- Drives the last pinion of a servo train.
- Driven by a hardened 10-tooth pinion, module 0.4, 25°, shift +0.15, on an axis 9.2 mm away. Reduction 3.6:1.
- Sits on a steel pinion of 12 teeth, module 0.5, 25°, whose end has teeth cut down to 6.3 mm diameter over 2.6 mm. The shoulder below that stub is the datum.
- The driving teeth reach from −1.2 to 2.6 mm.
- Room: a fixed face at 2.7 mm, another gear's face at −0.2 mm, and a shaft 6.6 mm across standing 11 mm from the axis.
- 0.93 N·m at stall, for moments; a third of that for good. Reverses often, greased, up to 190 rpm.
- 300,000 a year.

With 36 teeth and a shift of −0.15, the wheel is 15.1 mm across and passes the neighbouring shaft with 0.16 mm to spare.

The teeth carry 930 / 7.2 = 129 N at stall. I use nearly all the height, 2.5 mm of face, and phosphor bronze, which is stronger than free-cutting brass and runs well against a hardened pinion. Root stress is an estimated 205 MPa, to be tested.

The blank is a plain disc, turned and hobbed, with no hub. Its hole is broached to the form of the stub's teeth, 0.05 mm tight on tips and flanks and clear at the roots. Twelve flanks, each about 0.5 × 2.5 mm, take the torque at roughly 21 MPa, so the joint doesn't depend on friction when the drive reverses.

The model, in CadQuery:

```python
"""Third wheel."""

import math
import cadquery as cq

WHEEL_3 = (0.4, 36, -0.15, 25, 0.02)
PINION_3 = (0.5, 12, 0, 25, 0.025)
STUB_3 = (6.3, 5.2)
STUB_PRESS = 0.05
WHEEL_3_T = 2.5


def tip_d(gear):
    module, teeth, shift = gear[:3]
    return module * (teeth + 2 + 2 * shift)


def root_d(gear):
    module, teeth, shift = gear[:3]
    return module * (teeth - 2.5 + 2 * shift)


def polar(radius, angle):
    return (radius * math.cos(angle), radius * math.sin(angle))


def flank(gear, inner_d, outer_d, tight):
    """(radius, half the tooth's angle) up the involute, between two diameters."""
    module, teeth, shift, pressure_angle, thinned = gear
    alpha = math.radians(pressure_angle)
    base = module * teeth * math.cos(alpha) / 2
    at_base = (math.pi / 2 + 2 * shift * math.tan(alpha) - (thinned + tight) / module) / teeth + math.tan(alpha) - alpha
    start = max(base, inner_d / 2)
    radii = [start + (outer_d / 2 - start) * k / 2 for k in range(3)]
    return [(r, at_base - math.tan(math.acos(base / r)) + math.acos(base / r)) for r in radii]


def toothed(gear, inner_d=None, outer_d=None, tight=0):
    """The outline of a spur gear, with a tooth on +x."""
    inner_d, outer_d = inner_d or root_d(gear), outer_d or tip_d(gear)
    side, step = flank(gear, inner_d, outer_d, tight), 2 * math.pi / gear[1]
    foot, tip = side[0][1], side[-1][1]
    outline = cq.Workplane("XY").moveTo(*polar(inner_d / 2, -foot))
    for k in range(gear[1]):
        mid = k * step
        rising = [polar(r, mid - a) for r, a in side]
        falling = [polar(r, mid + a) for r, a in reversed(side)]
        if side[0][0] > inner_d / 2:
            outline = outline.lineTo(*rising[0])
        outline = (
            outline.threePointArc(rising[1], rising[2])
            .threePointArc(polar(outer_d / 2, mid), polar(outer_d / 2, mid + tip))
            .threePointArc(falling[1], falling[2])
        )
        if side[0][0] > inner_d / 2:
            outline = outline.lineTo(*polar(inner_d / 2, mid + foot))
        outline = outline.threePointArc(
            polar(inner_d / 2, mid + step / 2), polar(inner_d / 2, mid + step - foot)
        )
    return outline.close()


def stub_hole(pinion, stub):
    """The broached hole by which a wheel sits on its pinion, tight on tips and flanks."""
    return toothed(pinion, stub[1], stub[0] - STUB_PRESS, STUB_PRESS)


wheel = (
    toothed(WHEEL_3)
    .extrude(WHEEL_3_T)
    .cut(stub_hole(PINION_3, STUB_3).extrude(WHEEL_3_T))
)

result = wheel
```
